The battery box on our glass lifter needs a lid that also serves as instrument panel. The box is 189 x 300 mm outside, and the datum is its centre. M4 nuts wait under its rim at x = ±76, y = ±138.

Three instruments go in from above. A voltmeter takes a 46 mm hole, has a 56 mm bezel and reaches 20 mm down. A charge indicator takes a 60 x 44 mm cut-out, has a 92 x 78 mm bezel and reaches 11 mm down. A main switch takes a 22.3 mm hole, has a 36 mm knob and reaches 36 mm down. All clip or clamp on sheet of about 1.5 mm.

Below, the battery fills y = -62.5 to 104.5, with its top 20 mm under the lid and a strap over it 16 mm under the lid. The operator stands on the -x side. Light rain; opened for service. 300 a year.

Depth decides where the instruments go. The switch needs 36 mm, so it sits beyond the battery's end at y = 124. The voltmeter goes beyond the other end, at y = -86, where its hole just clears the battery. Only the charge indicator, 11 mm deep, can lie over battery and strap, at y = 36. All three are set toward -x, where the operator reads them.

The lid is laser-cut and folded from 1.52 mm DC01, the thickness the instruments' clips expect. Two skirts, 14 mm deep, hang down the long sides. They stiffen the panel and shed water past the joint. They stand 0.8 mm off the box on each side before painting. Powder coat, 0.08 mm on each face, leaves 0.64 mm a side or 1.28 mm in all, while folding can put the widths of lid and box out by 0.5 mm each, 1 mm together, so the lid still drops on. A gap of 0.3 mm a side would leave only 0.28 mm in all after painting, and the lid could scrape or jam. The short ends stay flat, which saves two bends and closed corners; they are the weaker point in driving rain.

The four screw holes are 5 mm for M4, so that folding errors in lid and box don't stop a screw from entering.

CAD program (build123d, mm):

```python
"""Battery lid."""

from build123d import *

SHEET = 1.52
CLEAR = {3: 3.2, 4: 4.5, 5: 5.5, 6: 6.6, 8: 9}
BOX_X = 189
BOX_Y = 300
LID_SCREW_X = 76
LID_SCREW_IN = 12
SKIRT = 14
SKIRT_GAP = 0.8  # on each side, for paint and folding errors
LID_SCREWS = [(i * LID_SCREW_X, j * (BOX_Y / 2 - LID_SCREW_IN)) for i in (-1, 1) for j in (-1, 1)]
PANEL_HOLE = 22.3
METER_HOLE = 46
INDICATOR_CUT = (60, 44)
METER_AT = (-56, -86)
INDICATOR_AT = (-27, 36)
MAIN_AT = (-36, 124)
CUT = Mode.SUBTRACT


def folded(plane, points, t, r):
    """The section of a bent sheet, from the corners of its middle line."""
    with BuildLine() as middle:
        FilletPolyline(*points, radius=r + t / 2)
    with BuildSketch(plane) as sketch:
        for side in (Side.LEFT, Side.RIGHT):
            add(Face(middle.wire().offset_2d(t / 2, side=side)))
    return sketch.sketch


def lid():
    x, m = (BOX_X + SHEET) / 2 + SKIRT_GAP, SHEET / 2
    with BuildPart() as cover:
        extrude(folded(Plane.XZ, [(-x, -SKIRT), (-x, m), (x, m), (x, -SKIRT)], SHEET, SHEET), amount=BOX_Y / 2, both=True)
        with Locations(*LID_SCREWS):
            Hole(CLEAR[4] / 2 + 0.25)
    return cover.part


with BuildPart() as cover:
    add(lid())
    with BuildSketch():
        with Locations(METER_AT):
            Circle(METER_HOLE / 2)
        with Locations(INDICATOR_AT):
            RectangleRounded(*INDICATOR_CUT, 1)
        with Locations(MAIN_AT):
            Circle(PANEL_HOLE / 2)
    extrude(amount=SHEET, mode=CUT)

result = cover.part
```
